- Guards a corner of a plywood road case, where three panels meet at right angles, and ties them together.
- Datum: the point where the panels' outer faces meet.
- Metal strips, 1.5 mm thick, run along the three edges. They cover 28.5 mm of each face from the edge, and stop 29 mm from the datum. Their outer edge is rounded to 2.5 mm. This part must cover their ends.
- On each face the wood has two holes for 4.8 mm rivets with 10.1 mm heads, at 39.5 mm from one edge and 54.5 from the other, and the reverse.
- The loaded case may stand on one corner on concrete: 200 N, plus knocks.
- The case's feet are 20 mm high. The part must project less than 15 mm, so that it stays off the table.
- Eight a case, or 24,000 a year.

At 24,000 a year a set of drawing tools pays, and a drawn shell has no seam to burst. I use 1.2 mm DC01, a drawing steel, chromed after forming.

The knocks go to a ball of 24 mm outside radius, centred 12 mm inside each face. It projects 12 mm and stays 8 mm above the table. Inside, the radius is 22.8 mm and the wood's point lies 20.8 mm from the centre. That 2 mm gap sends the load into the flanges instead of the plywood's tip.

The flanges are 41 mm long at the wood's face, but their rim is trimmed along the diagonal. On top of the strips they reach 39.5 mm along the edges, so they lap 10.5 mm over each strip. Further in, they step down 1.5 mm onto the wood, where the rivets hold them. Round lobes of 10 mm radius surround the six holes, which are 5.4 mm to allow for scatter.

The shell is drawn along its diagonal. A 3 degree draft below the ball and rounded edges let it leave the tool. The ball's root, where it meets the flanges, is rounded to 5 mm outside and 6.2 mm inside, because the sheet would tear over a sharp crease in the draw. That is about four times the sheet's thickness, and still leaves at least 6 mm of the flanges flat on the strips.

The part in CadQuery (millimetres):

```python
"""Ball corner."""

from math import cos, radians, sin, tan
import cadquery as cq

WALL = 1.5
SHEET = 1.2
ANGLE_LEG = 30
MITRE_GAP = 0.5
ANGLE_END = ANGLE_LEG - WALL + MITRE_GAP  # the angles stop short, under the ball corners
RIVET_CLEAR = 5.4  # for 4.8 mm rivets, with room for scatter between these holes and the wood's
CORNER_RIVETS = [(39.5, 54.5), (54.5, 39.5)]
BALL_R, BALL_IN, BALL_DRAFT, CORNER_LEG, LOBE_R = 22.8, 12, 3, 41, 10
CORNER_WAIST, CORNER_FACES = [(-CORNER_LEG, -5), (-44.5, -20), (-51.5, -30)], ("XY", "YZ", "ZX")
JOGGLE, JOGGLE_R, DRAW_R = 27, 6, 2.4
ROOT_R = 5  # outside, where the ball meets the flanges: a sharp root would tear in the draw
DISH_FLOOR = 12


def corner_form(skin):
    size, face, lean = 6 * ANGLE_LEG, WALL + skin, skin * tan(radians(JOGGLE / 2))
    middle = face - size / 2
    form = (
        cq.Workplane("XY")
        .box(size, size, size)
        .translate((middle, middle, middle))
        .edges("(>X and >Y) or (>Y and >Z) or (>X and >Z)")
        .fillet(DRAW_R + skin)
    )

    inset = -ANGLE_END - lean - size / 2
    joggle = (
        cq.Sketch()
        .push([(inset, inset)])
        .rect(size, size)
        .reset()
        .vertices()
        .fillet(JOGGLE_R - lean)
    )
    for plane in CORNER_FACES:
        form = form.cut(
            cq.Workplane(plane)
            .workplane(offset=face)
            .placeSketch(joggle)
            .extrude(-WALL, taper=90 - JOGGLE)
        )

    r, end = BALL_R + skin, radians(90 - BALL_DRAFT)
    skirt_x = r * cos(end) - ANGLE_LEG * cos(radians(BALL_DRAFT))
    ball = (
        cq.Workplane(cq.Plane((-BALL_IN, -BALL_IN, -BALL_IN), (1, 1, 1), (1, -1, 0)))
        .moveTo(r, 0)
        .threePointArc((r * cos(end / 2), r * sin(end / 2)), (r * cos(end), r * sin(end)))
        .polarLine(ANGLE_LEG, 180 - BALL_DRAFT)
        .lineTo(skirt_x, 0)
        .close()
        .revolve(360, (0, 0, 0), (1, 0, 0))
    )
    # the root's edges end short of the joggle's corner and rise no higher than the flanges
    low, high = 1 - ANGLE_END - JOGGLE_R, face + 1
    root = cq.selectors.BoxSelector((low, low, low), (high, high, high), boundingbox=True)
    return form.union(ball).edges(root).fillet(ROOT_R + SHEET - skin)


lobes, mirrored = [(-a, -b) for a, b in CORNER_RIVETS], [(y, x) for x, y in CORNER_WAIST]
leaf = (
    cq.Sketch()
    .arc(*CORNER_WAIST)
    .segment(CORNER_WAIST[-1], lobes[1])
    .segment(lobes[1], lobes[0])
    .segment(lobes[0], mirrored[-1])
    .arc(*reversed(mirrored))
    .segment(mirrored[0], (0, -CORNER_LEG))
    .segment((0, -CORNER_LEG), (0, 0))
    .segment((0, 0), (-CORNER_LEG, 0))
    .segment((-CORNER_LEG, 0), CORNER_WAIST[0])
    .assemble()
    .push(lobes)
    .circle(LOBE_R)
    .reset()
    .clean()
)

# the rim is trimmed along the diagonal
diagonal = cq.Vector(CORNER_LEG, CORNER_LEG, CORNER_LEG)
prisms = [
    cq.Solid.extrudeLinear(
        face.moved(cq.Plane.named(plane).location).translate(diagonal * -1), diagonal * 2
    )
    for plane in CORNER_FACES
    for face in leaf
]
corner = (
    cq.Workplane("XY")
    .newObject(prisms)
    .combine()
    .intersect(corner_form(SHEET))
    .cut(corner_form(0))
)
for plane in CORNER_FACES:
    corner = corner.cut(
        cq.Workplane(plane)
        .pushPoints(lobes)
        .circle(RIVET_CLEAR / 2)
        .extrude(2 * DISH_FLOOR, both=True)
    )

result = corner
```
